A servo motor bolts to a gearbox through this piece. Take the motor's face as datum. The motor has a 60 mm square flange, a spigot 50 x 3 mm and four M5 screws on a 70 mm circle, and reacts with up to 4 N m. Around its shaft a clamp turns from 5.5 to 16.5 mm, sweeping 34.6 mm across. The clamp's M4 screw lies square to one side face, 11 mm up and 11.8 mm off the axis, and its 7 mm head must pass in from that side. The gearbox's rear flange begins at 20 mm, with a 37 mm bore and four M3 threads on a 43.5 mm circle, one towards the middle of each side. In that bore a bearing starts at 22.5 mm. Its outer ring, 33.8 mm inside, must be kept in with 0.1 mm of play. The outside may fill a 60 mm square, and 6,000 are needed yearly.

The motor's square flange sets the outline, so the piece is cut from 60 mm square extrusion in aluminium 6061-T6, then turned, drilled, tapped and anodised.

The motor's recess is 5 mm deep. Behind it a 35.5 mm room gives the turning clamp about 0.4 mm all round. The 2.4 mm spigot ends 0.1 mm short of the bearing, and its 34.5 mm bore keeps it on the outer ring only.

The M3 heads rest on seats 10.5 mm from the motor's face, within the recess's diameter, so the fitted motor covers them. The M5 threads are 12 mm deep in the 20 mm thickness and stay blind.

An 8 mm side hole lies in line with the clamp screw. It passes both the screw's head and the key, so the screw can be fitted after the adapter.

The part in CadQuery (millimetres):

```python
"""Motor adapter. Origin on the motor's face. Its spigot also keeps the input bearing's outer ring in."""

import math
import cadquery as cq

BEARING_IN = (25, 37, 7, 28.8, 33.8)  # 6805-2RS
END_PLAY = 0.1
M5 = (5, 0.8)
M3_CLEAR = 3.4
M3_SPOT = 6
M5_TAP = 12
BREAK, LEAD, GAP = 0.3, 0.5, 0.5  # chamfers on plain edges, and where parts go in; room between faces that pass each other
EASE = 0.015
CLOSE = 0.01
SQUARE = 60
CORNER_D = 79
BEVEL = 0.6
BOLTS = 4
DIAGONAL = 45
BOLT_CIRCLE = 70
SPIGOT_H = 2.5
CLIP_ROOM = 34.5
RECESS_D = 50 + EASE
RECESS_DEEP = 5
ADAPTER_T = 20
ADAPTER_CIRCLE = 43.5
ADAPTER_SPOT = 10.5
ROOM_D = 35.5
ROOM_DEEP = 17.5
ACCESS_D = 8
INPUT_SEAT = BEARING_IN[1] + EASE
COLLAR_W = 11
CLAMP_OFF = 11.8
INPUT_Z = ADAPTER_T + SPIGOT_H  # input bearing
HUB_Z = RECESS_DEEP + GAP
CLAMP_Z = HUB_Z + COLLAR_W / 2
ADAPTER_END = INPUT_Z - END_PLAY


def turned(*corners):
    """A half section, its corners as (diameter, z), revolved about z."""
    points = [(d / 2, z) for d, z in corners]
    return cq.Workplane("XZ").polyline(points).close().revolve(360, (0, 0), (0, 1))


def point(d, angle=140):
    """Length of a drill's point."""
    return d / 2 / math.tan(math.radians(angle / 2))


def drill_depth(thread, depth):
    return depth + 2.5 * thread[1]


def tapped(thread, depth):
    """A blind tapped hole from z = 0 down, with its chamfer and the drill's point."""
    d, core, deep = thread[0], thread[0] - thread[1], drill_depth(thread, depth)
    return turned((0, 0), (d + 0.4, 0), (d, -0.2), (d, -depth), (core, -depth), (core, -deep), (0, -deep - point(core)))


def square_flange(thickness):
    """A length of square bar from z = 0 up, its sides bevelled and its corners turned off."""
    return (
        cq.Workplane("XY")
        .box(SQUARE, SQUARE, thickness, centered=(True, True, False))
        .edges("<Z")
        .chamfer(BEVEL)
        .intersect(cq.Workplane("XY").circle(CORNER_D / 2).extrude(thickness))
    )


spigot_d = INPUT_SEAT - CLOSE
spigot = turned((0, ADAPTER_T), (spigot_d, ADAPTER_T), (spigot_d, ADAPTER_END - BREAK),
                (spigot_d - 2 * BREAK, ADAPTER_END), (0, ADAPTER_END))
# the motor's recess, and room for the clamp
recess = turned((0, 0), (RECESS_D + 2 * LEAD, 0), (RECESS_D, LEAD), (RECESS_D, RECESS_DEEP),
                (ROOM_D + 2 * BREAK, RECESS_DEEP), (ROOM_D, RECESS_DEEP + BREAK), (ROOM_D, ROOM_DEEP),
                (CLIP_ROOM, ROOM_DEEP + 1), (CLIP_ROOM, ADAPTER_END), (0, ADAPTER_END))
bolt_hole = tapped(M5, M5_TAP).val()

adapter = (
    square_flange(ADAPTER_T)
    .union(spigot)
    .cut(recess)
    .faces("<Z")
    .workplane(origin=(0, 0, 0))
    .polarArray(BOLT_CIRCLE / 2, DIAGONAL, 360, BOLTS)
    .cutEach(lambda loc: bolt_hole.moved(loc), True)
    .faces("<Z")
    .workplane(origin=(0, 0, 0))
    .polarArray(ADAPTER_CIRCLE / 2, 0, 360, BOLTS)
    .cboreHole(M3_CLEAR, M3_SPOT, ADAPTER_SPOT)
    .copyWorkplane(cq.Workplane("YZ", origin=(SQUARE / 2, CLAMP_OFF, CLAMP_Z)))
    .cskHole(ACCESS_D, ACCESS_D + 2 * BREAK, 90, SQUARE / 2)  # in line with the clamp screw
)

result = adapter
```
